This closes the valve room of a helium refrigerator at 25 bar. Distances are from the housing face, minus inward.
- Housing: 62 mm bore to −18, then 55 mm; 8 mm gas passage downward at −12; four M6 on 72 mm, the first 20° above horizontal.
- Bearing, 55 mm across, outer face at −28: keep it in.
- Rotor, 39 mm across, face at −24.5.
- Floating stator against it, stepped 36, 35 and 29 mm. O-rings at −18.5, −2 and +8.4; gas outlet at −11; back at +11.5. It moves 1 mm back and wears 2.5 mm forward. The step at +1 needs crankcase pressure behind it. A 4 mm upright pin at −12 stops it turning.
- Spring, 17 mm across, ending at +24.5.
- Supply stub on the axis: 36 mm flange, three M4 on 26 mm.
- Return stub, 36 mm across, on the housing at (−44, 23).

Nearly every feature is round and on one axis, so I turn the cover from 6061 and then drill it. The spigot follows the housing's two bores and ends 0.2 mm from the bearing. Its two O-ring grooves lie either side of the 8 mm gas hole, so port gas can't escape along the spigot.

Inside, the bore steps from 36 to 35 to 29 mm, with ramps 1.5 mm long. The two smaller O-rings pass the gas hole without touching its edge. A 2 mm wide groove and a 3 mm drilling vent the room behind the middle step to the crankcase.

The 36 mm boss holds the spring's seat and the stub's threads. The flange is 86 mm across and 10.5 mm thick, with a scallop round the return stub. At 25 bar, 7.5 kN on the 62 mm bore gives each screw 1.9 kN. The pin's hole is countersunk, so that pliers can grip the pin.

CAD program (CadQuery, mm):

```python
"""Valve cover."""

import cadquery as cq

PITCH = {3: 0.5, 4: 0.7, 5: 0.8, 6: 1, 8: 1.25, 10: 1.5}
CORE = {3: 2.5, 4: 3.3, 5: 4.2, 6: 5, 8: 6.8, 10: 8.5}
CLEAR = {3: 3.4, 4: 4.5, 5: 5.5, 6: 6.6, 10: 11}
TAP_DEPTH = {3: 6, 4: 8.5, 5: 11.5, 6: 14.5, 8: 7.5, 10: 15}
EDGE = 0.5
GLAND_W = 2.7
GLAND_RADIAL = 1.6
HALF_X = 47.5
VALVE_BORE = 62
STEP_X = 29.5
SHOULDER_X = 9.5
GAS_X, GAS_D = 35.5, 8  # passage from the valve to the warm space
RETURN_AT = (-44, 23)
BEARING_OD = 55
BEARING_W = 10
FACE_X = 23
STATOR_D, WAIST_D, PISTON_D = 36, 35, 29  # three sealed steps; the supply presses on the last only
STATOR_L = 36
WAIST_X, RAMP, PISTON_X, BLEED_D, BLEED_R, BLEED_W = 40, 1.5, 50.2, 3, 21.5, 2  # the room behind the waist is open to the crankcase
DOWEL_D = 4
DOWEL_L = 20
DOWEL_SINK_D = 9
SPRING_D = 17
SPRING_L = 28
SPRING_Z = 21
STATOR_FLOAT = 1
COVER_D = 86
COVER_T = 10.5
COVER_PCD = 72
COVER_ANGLE = 20
BOSS_H = 29.5
SPIGOT_L, MOUTH_D, MOUTH_Z = HALF_X - SHOULDER_X - BEARING_W - 0.2, 48, FACE_X + 0.5 - HALF_X
STUB_D = 36
STUB_PCD = 26
STUB_ANGLE = 30
STUB_BORE = 10
STATOR_STOP, SPRING_SEAT = FACE_X + STATOR_L + STATOR_FLOAT - HALF_X, FACE_X + SPRING_Z + SPRING_L - HALF_X
# half section as (diameter, z), with its chamfers
COVER = [
    (MOUTH_D, -SPIGOT_L),
    (BEARING_OD - 0.05 - 2 * EDGE, -SPIGOT_L),
    (BEARING_OD - 0.05, -SPIGOT_L + EDGE),
    (BEARING_OD - 0.05, STEP_X + 0.5 - HALF_X),
    (VALVE_BORE - 0.1 - 2 * EDGE, STEP_X + 0.5 - HALF_X),
    (VALVE_BORE - 0.1, STEP_X + 0.5 - HALF_X + EDGE),
    (VALVE_BORE - 0.1, 0),
    (COVER_D, 0),
    (COVER_D, COVER_T - EDGE),
    (COVER_D - 2 * EDGE, COVER_T),
    (STUB_D, COVER_T),
    (STUB_D, BOSS_H),
    (STUB_BORE, BOSS_H),
    (STUB_BORE, SPRING_SEAT),
    (SPRING_D + 1, SPRING_SEAT),
    (SPRING_D + 1, STATOR_STOP),
    (PISTON_D, STATOR_STOP),
    (PISTON_D, PISTON_X + RAMP - HALF_X),
    (PISTON_D + 1, PISTON_X - HALF_X),
    (WAIST_D, PISTON_X - HALF_X),
    (WAIST_D, WAIST_X + RAMP - HALF_X),
    (STATOR_D, WAIST_X - HALF_X),
    (STATOR_D, MOUTH_Z + RAMP),
    (STATOR_D + 1, MOUTH_Z),
    (MOUTH_D, MOUTH_Z),
]
COVER_GLANDS = [(d - 2 * GLAND_RADIAL, z) for d, z in ((BEARING_OD, -23.5), (VALVE_BORE, -5.5))]
BLEED_GROOVE_D, BLEED_GROOVE_Z = 2 * BLEED_R + BLEED_D + 1, PISTON_X - BLEED_W - HALF_X

cover = (
    cq.Workplane("XZ")
    .polyline([(d / 2, z) for d, z in COVER])
    .close()
    .revolve(360, (0, 0, 0), (0, 1, 0))
)

for d, z in COVER_GLANDS:
    cover = cover.cut(
        cq.Workplane("XY", origin=(0, 0, z)).circle(COVER_D / 2).circle(d / 2).extrude(GLAND_W)
    )
cover = cover.cut(
    cq.Workplane("XY", origin=(0, 0, BLEED_GROOVE_Z)).circle(BLEED_GROOVE_D / 2).extrude(BLEED_W)
)

top = cq.Workplane("XY", origin=(0, 0, BOSS_H))
cover = (
    cover.copyWorkplane(top)
    .polarArray(COVER_PCD / 2, COVER_ANGLE, 360, 4)
    .hole(CLEAR[6])
)
cover = (
    cover.copyWorkplane(top)
    .pushPoints([RETURN_AT])  # scallop round the return stub
    .hole(STUB_D + 0.6)
)
# blind threads, drilled two pitches deeper
cover = (
    cover.copyWorkplane(top)
    .polarArray(STUB_PCD / 2, STUB_ANGLE, 360, 3)
    .cboreHole(CORE[4], 4, TAP_DEPTH[4], TAP_DEPTH[4] + 2 * PITCH[4])
)

cover = cover.cut(
    cq.Workplane("XZ", origin=(0, 0, GAS_X - HALF_X)).circle(GAS_D / 2).extrude(VALVE_BORE)
)
cover = cover.cut(
    cq.Workplane("XY", origin=(BLEED_R, 0, MOUTH_Z))
    .circle(BLEED_D / 2)
    .extrude(BLEED_GROOVE_Z - MOUTH_Z)
)
cover = (
    cover.copyWorkplane(cq.Workplane("ZX", origin=(0, VALVE_BORE / 2, GAS_X - HALF_X)))
    .pushPoints([(0, 0)])  # countersunk, for pliers to grip the pin
    .cskHole(DOWEL_D + 0.03, DOWEL_SINK_D, 90, DOWEL_L)
)

result = cover
```
